The inboard end of an outboard's steering bar turns in a small bearing on the forward side of the boat's transom. Design the bracket that holds this bearing.

- The transom is 5 mm aluminium and leans 11 degrees, its top aft.
- The bearing's axis runs level across the boat, 41 from the transom's forward face.
- The bush is plastic, 25 outside and 10 long, with a flange of 32. It is pressed in 0.08 tight.
- The journal loads it with about 0.3 kN, in any direction square to the axis. It floats endways, so there is no end thrust.
- It turns through 65 degrees when the engine tilts.
- Salt water runs over it.
- Two per boat; 24 a year.

With no end thrust, a single flat plate standing square to the transom is enough. It is 10 mm 5052-H32, so the bush is supported over its whole length, and it can be welded straight to the transom.

The root is 100 mm high. A vertical 300 N at 41 mm gives 12 N m there, under 1 MPa, so the height serves a long weld more than strength. The root edge is cut to the 11 degree lean, which keeps the bearing's axis in place without packing.

The plate narrows toward a nose with 20 mm corners and leaves 15.5 mm of metal in front of the hole. The outline is cut by laser. The hole is drilled and reamed to 25 in a jig, because a laser-cut edge is too rough and tapered for a press fit of 0.08.

The part in build123d (millimetres):

```python
"""Bar lug, as it stands in the boat.

x runs forward from the top edge of the transom's forward face, z up from the tips of the engines' skegs, 1015 below that edge.
The bearing's axis is at x = 75, z = 845; y = 0 is the middle of the plate's thickness.
"""

import math
from build123d import *

def cos(a):
    return math.cos(math.radians(a))


def tan(a):
    return math.tan(math.radians(a))


CUT = Mode.SUBTRACT
TRANSOM_Z = 1015
RAKE = 11
TILT_X = 75
TILT_Z = 845
BAR_LUG_T = 10
JOURNAL_SEAT = 25


def outline(points, mode=Mode.ADD):
    """A polygon in the open sketch; a third number rounds that corner."""
    face = Face(Wire.make_polygon([p[:2] for p in points]))
    for x, y, radius in (p for p in points if len(p) == 3):
        face = face.fillet_2d(radius, [face.vertices().sort_by_distance((x, y, 0))[0]])
    add(face, mode=mode)


def holes(points, d, mode=CUT):
    if points:
        with Locations(*points):
            Circle(d / 2, mode=mode)


def transom_x(z, out=0):
    return (TRANSOM_Z - z) * tan(RAKE) - out / cos(RAKE)


with BuildPart() as lug:
    with BuildSketch(Plane.XZ):
        low, high = TILT_Z - 55, TILT_Z + 45
        outline([(transom_x(low), low), (TILT_X + 28, TILT_Z - 22, 20), (TILT_X + 28, TILT_Z + 22, 20), (transom_x(high), high)])
        holes([(TILT_X, TILT_Z)], JOURNAL_SEAT)
    extrude(amount=BAR_LUG_T / 2, both=True)

result = lug.part
```
